An aluminium arm, 5.1 mm thick with a 5.00 mm reamed hole, must swing through 2.4° on the face of a level's cast frame, and this piece is its pivot. The frame has a 2.5 mm hole, 4.95 mm long from that face to the floor of a 5 mm wide, 0.3 mm deep spot face on the far side. The joint is never taken apart in normal use. The arm must turn freely, yet with no more than 0.04 mm of play on the diameter, since play shifts the reading. It pulls sideways with up to 137 N. The tool is used in rain; 5,000 pivots are needed a year.

A permanent joint that must not pinch the arm calls for a shouldered rivet. The journal is 4.97 mm across, 0.03 mm under the hole, and 5.35 mm long, which leaves the arm 0.25 mm of end play. Its shoulder seats on the frame, so the setting force goes into the frame and not into the arm.

A 7.5 mm head, 1.5 mm thick, keeps the arm on. Once set, the shank fills the 2.5 mm hole and carries 137 N / 4.9 mm² = 28 MPa in shear. The arm pulls 2.55 mm off the frame, so the shoulder levers on the frame and adds 137 × 2.55 / 2.5 = 140 N of tension, about 29 MPa. The shank's end is formed into a dome 1.2 mm high and 3.7 mm across, narrow enough for the spot face. A rivet turned with its dome would not go into the frame, for the dome is 1.2 mm wider than the hole, and a 2.5 mm shank would have no clearance there. So the model shows the rivet before it is set, with a straight shank, 2.45 mm across after plating to enter the 2.5 mm hole, and 6.7 mm long: 24.3 mm³ fills the hole and 7.4 mm³ makes the dome, from a section of 4.71 mm².

The material is C10C, a soft unleaded steel that takes the dome without cracking, zinc plated against rain. Journal and shank are turned in one chucking, so they run true to each other.

The model, in OpenSCAD:

```openscad
// Pivot rivet, drawn as turned and plated, before it is set.

$fn = 96;

inch = 25.4;
web_t = 2.5;
head_w = inch / 2;
arm_t = (head_w - web_t) / 2;
shank_d = 2.45;  // enters the frame's 2.5 mm hole; setting fills the hole and makes the dome
shank_l = 6.7;
pivot_d = 5;
rivet_head_d = 7.5;
rivet_head_t = 1.5;
rivet_chamfer = 0.3;
journal_d = pivot_d - 0.03;  // the arm turns freely between head and frame
journal_l = arm_t + 0.25;

module pivot_rivet() {
    head_z = -journal_l - rivet_head_t;

    rotate_extrude()
        polygon([
            // head
            [0, head_z],
            [rivet_head_d / 2 - rivet_chamfer, head_z],
            [rivet_head_d / 2, head_z + rivet_chamfer],
            [rivet_head_d / 2, -journal_l],
            // journal
            [journal_d / 2, -journal_l],
            [journal_d / 2, 0],
            // shank
            [shank_d / 2, 0],
            [shank_d / 2, shank_l],
            [0, shank_l]
        ]);
}

pivot_rivet();
```
